- Robot half of a gripper changer; it stays on the robot. 1,500 a year, used indoors.
- Datum: the seam with the gripper's plate, z = 0, z up to the robot.
- Above: robot flange ISO 9409-1-50-4-M6, with low-head M6 bolts at 45° on a 50 circle, a 31.5 H7 centring recess and a 6 mm pin 25 from the axis at 180°.
- Below: a 63 mm plate with a 32 mm recess, 5.5 deep, whose flat lies 14.5 from the axis at 165°. It has the same two clamp notches, mirrored at the seam, and a trough 3.5 deep for the lower half of each clamp bolt and spring. The gripper must fit one way only, and within half a degree.
- Two clamps at +y and -y, 17.9 wide, reaching 7.8 above the seam. Each pulls on a 45° slope that starts 23.5 from the axis at z = 4 and runs inward.
- Each clamp's M5 bolt lies on the seam, pulls 3,000 N and ends 6.8 from the axis. A spring of 6.6 outside surrounds it and seats 15.5 from the axis.

The plate has to centre on both sides, so I turn it from 6061-T6 bar, with a 31.46 mm spigot, 3 high, for the robot and a 31.95 mm register, 5 high, for the gripper. The register carries the matching flat. A gripper offered the wrong way stands 5 mm off, and the clamps cannot catch it.

The clamps reach 7.8 mm above the seam, so an 8 mm plate just keeps them off the robot. The notches are 18 mm wide, which lets the clamps act as keys. Their slopes run out through the robot side, so a cutter can pass straight through.

The M6 heads lie in seats 4.3 mm deep, with 3.7 mm of plate left under them. The clamp bolts thread into the plate where the register backs it, with about 8 mm engaged. A 7 mm drilled way leads each spring in, and the drill's point centres it. A slot, 8 by 6 mm and 5 deep, lies opposite the pin hole.

CAD program (CadQuery, mm):

```python
"""Main plate."""

from math import sqrt
import cadquery as cq

PLATE_H = 8
HOUSING_D = 63
SEAM, LEAD_IN = 0.4, 0.3  # chamfers: the first on plate, spigot, register and centre bore, the second on the pin hole
PILOT_PLAY = 0.05
RECESS_D = 32
REGISTER_H = 5
KEY_FLAT_R, KEY_FLAT_ANGLE, KEY_FLAT_BLEND = 14.5, 165, 5
SPIGOT_D, SPIGOT_H, CENTRE_D, ROBOT_R, ROBOT_PIN_D, ROBOT_PIN_DEPTH = 31.46, 3, 13, 25, 6, 5  # ISO 9409-1-50-4-M6: spigot 31.5 f7, pin 6 H7
ROBOT_SLOT_L = 8
NOTCH_W, NOSE_Y, NOSE_H = 18, 23.5, 4  # the lips behind the clamps
SLOPE_END_Y = NOSE_Y - (PLATE_H - NOSE_H)
SPRING_D = 6.6
SPRING_SEAT_Y = RECESS_D / 2 - 0.5
SPRING_WAY_D = 7
CLAMP_THREAD_D, CLAMP_THREAD_DEPTH = 5, 11
DRILL_POINT = 0.3  # a 118 degree point's length, as a part of the diameter
OUT = 40  # a length that runs clear of any piece


def register(play=0.0):
    """The register with its flat: the outline of the gripper's recess, made smaller by the play."""
    r, flat = (RECESS_D - play) / 2, KEY_FLAT_R - play / 2
    half = sqrt(r**2 - flat**2)
    return (
        cq.Workplane("XY")
        .moveTo(flat, -half)
        .lineTo(flat, half)
        .threePointArc((-r, 0), (flat, -half))
        .close()
        .extrude(-REGISTER_H)
        .edges("|Z")
        .fillet(KEY_FLAT_BLEND)
        .faces("<Z")
        .edges()
        .chamfer(SEAM)
        .rotate((0, 0, 0), (0, 0, 1), KEY_FLAT_ANGLE)
    )


def rim(d, height, edge=SEAM):
    """The outer wall of a plate's half section, upward."""
    return (d / 2 - edge, 0), (d / 2, edge), (d / 2, height - edge), (d / 2 - edge, height)


spigot, top = SPIGOT_D / 2, PLATE_H + SPIGOT_H
plate = (
    cq.Workplane("XZ")
    .polyline([(0, 0), *rim(HOUSING_D, PLATE_H), (spigot, PLATE_H), (spigot, top - SEAM), (spigot - SEAM, top), (0, top)])
    .close()
    .revolve(360, (0, 0, 0), (0, 1, 0))
    .union(register(PILOT_PLAY))
    .faces(">Z")
    .workplane()
    .cskHole(CENTRE_D, CENTRE_D + 2 * SEAM, 90)
)

# Two opposite notches, each leaving a lip with a 45 degree slope at the seam. The slope runs out through the far face
notch = (
    cq.Workplane("YZ")
    .polyline([(OUT, 0), (NOSE_Y, 0), (NOSE_Y, NOSE_H), (SLOPE_END_Y, PLATE_H), (OUT, PLATE_H)])
    .close()
    .extrude(NOTCH_W / 2, both=True)
)
plate = plate.cut(notch).cut(notch.mirror("XZ"))

# Each spring centres itself in the drill's point, with the clamp's thread beyond it
way_r, thread_r = SPRING_WAY_D / 2, CLAMP_THREAD_D / 2
way_end = SPRING_SEAT_Y + DRILL_POINT * (SPRING_WAY_D - SPRING_D)
point_end = way_end - DRILL_POINT * (SPRING_WAY_D - CLAMP_THREAD_D)
thread_end = SPRING_SEAT_Y - CLAMP_THREAD_DEPTH
spring_way = (
    cq.Workplane("XY")
    .polyline([
        (0, HOUSING_D / 2),
        (way_r, HOUSING_D / 2),
        (way_r, way_end),
        (thread_r, point_end),
        (thread_r, thread_end),
        (0, thread_end),
    ])
    .close()
    .revolve(360, (0, 0, 0), (0, 1, 0))
)
plate = plate.cut(spring_way).cut(spring_way.mirror("XZ"))

# the four low-head M6 go in at the robot
plate = (
    plate.copyWorkplane(cq.Workplane("YX"))
    .polarArray(ROBOT_R, 45, 360, 4)
    .cboreHole(6.6, 10.5, 4.3)
)

# the robot's pins: a slot on one side, a reamed hole on the other
plate = (
    plate.copyWorkplane(cq.Workplane("XY", origin=(ROBOT_R, 0, PLATE_H)))
    .slot2D(ROBOT_SLOT_L, ROBOT_PIN_D)
    .cutBlind(-ROBOT_PIN_DEPTH)
)
pin_face = cq.Workplane("XY", origin=(-ROBOT_R, 0, PLATE_H))
plate = plate.copyWorkplane(pin_face).hole(ROBOT_PIN_D - 0.2, ROBOT_PIN_DEPTH + 0.6)
plate = plate.copyWorkplane(pin_face).cskHole(ROBOT_PIN_D, ROBOT_PIN_D + 2 * LEAD_IN, 90, ROBOT_PIN_DEPTH)

result = plate
```
